Cooling water for a door-mounted coil arrives through one pipe and must be shared evenly among 18 tubes. The header that does this lies across the coil's lower end.

Heights are from the fins' hinge-side edge.
- 18 copper tubes, 9.88 mm outside and 0.38 mm in wall, at 15.9 mm and every 31.75 mm after. They end in one plane, 35 mm from the fins.
- Supply pipe: at height 285.75 mm, square to the tubes, pointing to the back, its axis 7 mm beyond the tube ends. It joins through a saddle that fits a 22.2 mm tube and has a 19.6 mm passage.
- Drain valve: a 6.35 mm tail at height 539.75 mm, 35° towards the back from straight away from the fins.
- Bought caps slip 7 mm over each end.
- Room: heights −28 to 615 mm.
- 27 l/min; about 2 kPa is lost along each tube circuit.
- Rated at 20.7 bar, tested at 31. Joined by hand torch. 1,200 a year.

Even sharing needs a bore large enough that the water's velocity head stays small beside the 2 kPa of a circuit. The saddle and caps suit 22.2 mm copper tube, and with a 1.2 mm wall its bore is 19.8 mm. Fed at the middle, the flow splits to 0.73 m/s, a head of 270 Pa.

The wall is also three times that of the tubes, which gives each braze enough land. The tubes reach 2.9 mm inside and leave the bore mostly open. Between their 10 mm holes the wall sees 3.1 × 9.9 / 1.2 × 31.75 / 21.75 = 37 MPa at the test pressure.

It is sawn to 579 mm, from height −1 to 578. The lower cap then ends about 5 mm short of the first tube hole. All 20 holes are drilled in one jig, since 18 tubes have to enter together, and the bore is brushed free of burrs and washed, because a chip could block a tube.

The part in CadQuery (millimetres):

```python
"""Supply header."""

import cadquery as cq

PITCH = 31.75
CIRCUITS = 18
ROW_Z = [PITCH / 2, PITCH, PITCH / 2]
HEADER_D, HEADER_WALL = 22.2, 1.2  # 7/8 in copper water tube
HEADER_BORE = HEADER_D - 2 * HEADER_WALL
HEADER_BOTTOM, HEADER_TOP = -1, 578
HEADER_HOLE = 10
VALVE_Z = (CIRCUITS - 1) * PITCH
DRAIN_ANGLE = 35
TAIL_HOLE = 6.45
NOZZLE_Z, PORT_D = CIRCUITS / 2 * PITCH, 19.6
SUPPLY_ANGLE = 90


def header_holes(tube_angle, port_angle, valve_angle):
    """(angle from +x, height, diameter) of each hole in a header's wall."""
    tubes = [(tube_angle, ROW_Z[0] + i * PITCH, HEADER_HOLE) for i in range(CIRCUITS)]
    return [*tubes, (port_angle, NOZZLE_Z, PORT_D), (valve_angle, VALVE_Z, TAIL_HOLE)]


SUPPLY_HOLES = header_holes(180, SUPPLY_ANGLE, DRAIN_ANGLE)

tube = (
    cq.Workplane("XY", origin=(0, 0, HEADER_BOTTOM))
    .circle(HEADER_D / 2)
    .circle(HEADER_BORE / 2)
    .extrude(HEADER_TOP - HEADER_BOTTOM)
)
for angle, z, d in SUPPLY_HOLES:
    drill = (
        cq.Workplane("YZ", origin=(0, 0, z))
        .circle(d / 2)
        .extrude(HEADER_D)
        .rotate((0, 0, 0), (0, 0, 1), angle)
    )
    tube = tube.cut(drill)

result = tube
```
